The crank moves one door leaf of a delivery robot through 85°. Each robot has four, so 12,000 a year, used indoors.

Datum: motor axis, x along the crank, z = 0 at its underside.
- Drive: a tolerance ring, 12 × 13.5 × 6 mm, slips at 2 N m on the motor's hub.
- Leaf: a shoulder screw with an M4 thread, 4 mm long, enters from below at x = 113.2.
- Shut: a 7.1 mm round stop at (75, 9.6) on one side, a 6 mm lock bolt at (60, -9.8) on the other. The bolt reaches down to z = 3.
- Open: a like stop meets the crank at (55, -9.6).
- Two inductive sensors look down at x = 45 from z = 6.8.

The deck above is at z = 10.5. A guest's pull on the locked leaf puts 46 N sideways on the leaf's screw, and the bolt must hold it.

A flat lever does all of this, so it is laser cut from 6 mm S235 steel, then reamed, tapped and zinc plated. Steel also gives the inductive sensors a clear target.

The thickness matches the 6 mm tolerance ring, holds the full M4 thread and leaves 0.8 mm under the sensors.

The bar is 12 mm wide. Its edge then stands 0.05 mm from the shut stop and 0.8 mm from the lock bolt, so the bolt still drops freely when the cut edge strays a little.

A pull of 46 N at the screw acts 53 mm beyond the bolt, which is 2.4 N m. The bar's section modulus on edge is 6 × 12² / 6 = 144 mm³, so the stress is only 17 MPa.

Round the ring the boss is 24 mm across. It leaves 5.2 mm of wall, so that the bore keeps its size and the slip torque stays steady. Fillets of 10 mm lead from boss to bar.

The model, in CadQuery:

```python
"""Crank."""

import math

import cadquery as cq

SHAFT_AT = cq.Vector(206, 79)
ARM_L = 59
ARM_ANGLE = math.radians(118)
LUG_SPAN = 158
LUG_ANGLE = math.radians(13)
CRANK_AT = cq.Vector(118, 103)
CRANK_W = 12
CRANK_T = 6
ARM_PIN = SHAFT_AT + cq.Vector(math.cos(ARM_ANGLE), math.sin(ARM_ANGLE)) * ARM_L
CRANK_PIN = ARM_PIN + cq.Vector(-math.cos(LUG_ANGLE), math.sin(LUG_ANGLE)) * LUG_SPAN
CRANK_L = (CRANK_PIN - CRANK_AT).Length
SLIP_D = 13.5

boss = 24
t = CRANK_T
bore = SLIP_D

arm = cq.Workplane("XY").center(CRANK_L / 2, 0).slot2D(CRANK_L + CRANK_W, CRANK_W).extrude(t)

bar = (
    cq.Workplane("XY")
    .circle(boss / 2)
    .extrude(t)
    .union(arm)
    .edges("|Z")
    .edges("<X")
    .fillet(10)
    .faces(">Z")
    .workplane(origin=(0, 0, 0))
    .hole(bore)
    .pushPoints([(CRANK_L, 0)])
    .hole(4)
)

result = bar
```
